- Job: hold a folding corkscrew's worm and foil blade, each open or shut, from inside the handle.
- Datum: lever pivot; x to the handle's back, y to its head.
- Slot 2.5 mm wide between steel plates. Side play: 0.04 to 0.08 mm.
- Fixed pins, 2 mm: (4.5, -58) and (4.7, -76).
- Worm pivot (0.2, -26.8). Its tang shows a flat 3 mm from the pivot when open, 2.8 mm when folded, and a 3.8 mm corner between. Press it toward -x.
- Blade pivot (-1, -99). Flats at 3.0 and 3.1 mm, 3.6 mm between. Press it toward +x.
- The shut blade rests its heel at (8.2, -77.3). Open, its shoulder needs a stop near (-5, -101).
- A fixed spacer lies behind x = 6.4 from y = -48 to -25, and closes the slot above y = -22.8.
- Worm to leave its detent at about 250 N mm.
- Wet use; 100,000 a year.

Two tangs need pressing in opposite directions, and two pins sit between them. One flat bar does both: its middle is held by the pins, and a free arm runs to each tang. I draw the arms 0.5 to 0.6 mm into the tangs' space, so they press at rest.

The worm's corner lifts its arm by a further 0.8 mm, for an estimated 150 N. The arm tapers from about 3.2 mm at the root to 1.5 mm at the tip, which spreads the bending. At the root that's 150 x 24 / 4.16 = about 870 MPa, so the material is spring-hard 301 stainless. The force needs a test.

A boss beside the lower pin carries the blade's heel on the rigid middle, and the end of the blade's arm is its open stop.

The blank is punched from hard strip and drilled. The working edges are then milled from those holes, because a small error there changes the preload. Both faces are ground to 2.44 mm for the play.

The model, in CadQuery:

```python
"""Backspring."""

import math

import cadquery as cq

GAP = 2.5
SIDE_PLAY = 0.06  # the spring and both tangs are ground so much thinner than the spacer, all within 0.01
TANG_T = GAP - SIDE_PLAY
LOWER_AT = (4.7, -76)
CENTRE_AT = (4.5, -58)
PIN_D = 2
PIN_PLAY = 0.1
CENTRE_HOLE, LOWER_HOLE = [(at, PIN_D + PIN_PLAY) for at in (CENTRE_AT, LOWER_AT)]
WORM_FACE = [(2.3, -24, 0.6), (2.8, -29.5, 10), (2.6, -51, 30)]
BLADE_FACE = [(-4.2, -101.3, 0.6), (-2.2, -91, 80), (0.35, -81, 8), (2.9, -77.7, 2.2)]
SPRING = [*WORM_FACE, (0.6, -67, 80), (-5.65, -101, 0.6), *BLADE_FACE, (8.5, -80.3, 2.5), (7.5, -57, 4), (5.9, -53.5, 6),
          (5, -38, 80), (3.8, -24, 0.6)]
SPRING_HOLES = [((x + way * PIN_PLAY / 2, y), d) for ((x, y), d), way in ((CENTRE_HOLE, 1), (LOWER_HOLE, -1))]


def outline(corners):
    """Closed polyline through (x, y, radius) corners, each rounded to its own radius."""
    points = [cq.Vector(x, y) for x, y, _ in corners]
    arcs = []
    for i, (_, _, r) in enumerate(corners):
        corner = points[i]
        back = (points[i - 1] - corner).normalized()
        ahead = (points[(i + 1) % len(points)] - corner).normalized()
        half = back.getAngle(ahead) / 2
        reach = r / math.tan(half)
        middle = corner + (back + ahead).normalized() * (r / math.sin(half) - r)
        arcs.append([(p.x, p.y) for p in (corner + back * reach, middle, corner + ahead * reach)])

    start, middle, end = arcs[0]
    sketch = cq.Workplane("XY").moveTo(*start).threePointArc(middle, end)
    for start, middle, end in arcs[1:]:
        sketch = sketch.lineTo(*start).threePointArc(middle, end)
    return sketch.close()


spring = outline(SPRING).extrude(TANG_T / 2, both=True)
for at, d in SPRING_HOLES:
    spring = spring.faces(">Z").workplane(origin=(0, 0, 0)).pushPoints([at]).hole(d)

result = spring
```
